To let a turntable swing 180° each way and still stop it, a 20 mm pin under it, at radius 133, pushes this loose piece along a curved slot into a steel tube. The slot is 24 wide, 16 deep and centred on radius 138; heights count from its floor, where the pin's end passes at 18 and the turntable's underside at 30. At 24° to either side of the slot's middle lies a tube 16 across and 40 long, which must be struck squarely. In a crash the pin pushes with up to 40 kN, and nothing but its neighbours may keep the piece in place; we build 300 a year, for dusty halls.

The piece needs a foot that slides in the slot and a nose that the pin can catch. Both are milled from one block of tempered 42CrMo4, then blackened.

The nose is 14 thick, so the pin touches it asin((10 + 7) / 133) = 7.3° before the middle. The foot is cut to float 8.5° each way, which more than makes that up: the tube is met at 181.2°.

The push acts about 6.25 above the nose's root. Bending there is 40,000 x 6.25 / (23.9 x 14² / 6) = 320 MPa, well under the steel's yield of some 750.

The foot's ends are slanted so that each lies flat on its tube. The shoulder passes 0.5 under the pin and the nose 0.5 under the turntable, and these two keep the slider down without any fastening. It has 0.05 of play on each side.

The part in FreeCAD (millimetres):

```python
"""J1 stop slider. J1 is the turntable's axis, and z runs along it; the slot's floor lies at z = 196."""

import math
import FreeCAD as App
import Part
from FreeCAD import Vector


def polar(radius, angle, about=Vector(0, 0, 0)):
    return about + Vector(radius * math.cos(math.radians(angle)), radius * math.sin(math.radians(angle)), 0)


BASE_ROOF = 200
PAD_TOP = BASE_ROOF + 12
TROUGH_R = 138
TROUGH_HALF = 12
TROUGH_FLOOR = PAD_TOP - 16
CRUSH_LONG = 40
CRUSH_ANGLE = 24
SLIDER_FLOAT, SLIDER_PLAY, SLIDER_NOSE, SLIDER_SHOULDER, SLIDER_TOP = 8.5, 0.05, 7, PAD_TOP + 1.5, PAD_TOP + 13.5  # it floats so many degrees each way; the pin stands over its shoulder and the turntable over its nose, and they keep it down


def slider_corner(side, out, r=2):
    """The arc in one of the slider's corners, from the trough's wall to the slider's end; its ends meet the tubes squarely."""
    radius = TROUGH_R + out * (TROUGH_HALF - SLIDER_PLAY - r)
    angle = CRUSH_ANGLE - SLIDER_FLOAT - math.degrees(math.asin((CRUSH_LONG / 2 + r) / radius))
    centre = polar(radius, side * angle, Vector(0, 0, TROUGH_FLOOR))
    wall = angle if out > 0 else angle + 180
    end = CRUSH_ANGLE - SLIDER_FLOAT + 90
    return [polar(r, side * a, centre) for a in (wall, (wall + end) / 2, end)]


inner_right, outer_right = slider_corner(-1, -1), slider_corner(-1, 1)
outer_left, inner_left = slider_corner(1, 1), slider_corner(1, -1)
outer_middle = Vector(TROUGH_R + TROUGH_HALF - SLIDER_PLAY, 0, TROUGH_FLOOR)
inner_middle = Vector(TROUGH_R - TROUGH_HALF + SLIDER_PLAY, 0, TROUGH_FLOOR)

outline = Part.Wire([
    Part.Arc(*inner_right).toShape(),
    Part.LineSegment(inner_right[2], outer_right[2]).toShape(),
    Part.Arc(*reversed(outer_right)).toShape(),
    Part.Arc(outer_right[0], outer_middle, outer_left[0]).toShape(),
    Part.Arc(*outer_left).toShape(),
    Part.LineSegment(outer_left[2], inner_left[2]).toShape(),
    Part.Arc(*reversed(inner_left)).toShape(),
    Part.Arc(inner_left[0], inner_middle, inner_right[0]).toShape(),
])
slider = Part.Face(outline).extrude(Vector(0, 0, SLIDER_TOP - TROUGH_FLOOR))

shoulders = [
    Part.makeBox(44, 22, SLIDER_TOP - SLIDER_SHOULDER, Vector(TROUGH_R - 22, y, SLIDER_SHOULDER))
    for y in (SLIDER_NOSE, -SLIDER_NOSE - 22)
]

result = slider.cut(shoulders).removeSplitter()
Part.show(result)
```
